In a 5.8 GHz antenna for a small aircraft, three loops of 0.8 mm brass wire must join the shield of a coaxial cable. Measured from the centre of the feed gap, the shield ends 0.3 mm below and is bare for 6.5 mm from there down, 2.0 mm across. The wires arrive square to the cable, 120 degrees apart, at 2.3 mm below. Another metal part, joined to the cable's core, begins 0.3 mm above the centre and must not touch. The joint has to carry current all round and survive crashes; 300 a year.

Soldering three wires straight to a thin braid would be fiddly and weak, so a small ring gives each wire a socket. I turn it from brass C360, which cuts cleanly and takes solder. It is 4.6 mm across and 4 mm tall, so it ends at the edge of the feed gap and leaves 2.5 mm of bare braid below for the soldering iron.

The bore is 2.1 mm, which gives solder a 0.05 mm gap round the braid. Three radial holes of 0.85 mm lie at mid-height, where the wires arrive. They are drilled 1.5 mm deep through a wall of 1.25 mm, so each opens into the bore, and solder can run from wire to braid. The outer edges have 0.3 mm chamfers.

CAD program (OpenSCAD, mm):

```openscad
// Shield collar. z = 0 is its lower end, 4.3 mm below the centre of the feed gap.

$fn = 96;

BRAID_D = 2;
COLLAR_OD = 4.6;
COLLAR_H = 4;
WIRE_D = 0.8;
LOBES = 3;

LEAD_IN = 0.3;
WIRE_HOLE = WIRE_D + 0.05;
WIRE_SEAT = 1.5;
bore = BRAID_D + 0.1;

module ring(outside, bore, height, lead_in) {
    rotate_extrude()
        polygon([
            [bore / 2, 0],
            [outside / 2 - lead_in, 0],
            [outside / 2, lead_in],
            [outside / 2, height - lead_in],
            [outside / 2 - lead_in, height],
            [bore / 2, height]
        ]);
}

difference() {
    ring(COLLAR_OD, bore, COLLAR_H, LEAD_IN);
    for (i = [0 : LOBES - 1])
        rotate([0, 0, i * 360 / LOBES])
            translate([COLLAR_OD / 2, 0, COLLAR_H / 2])
                rotate([0, 90, 0])
                    cylinder(d = WIRE_HOLE, h = 2 * WIRE_SEAT, center = true);
}
```
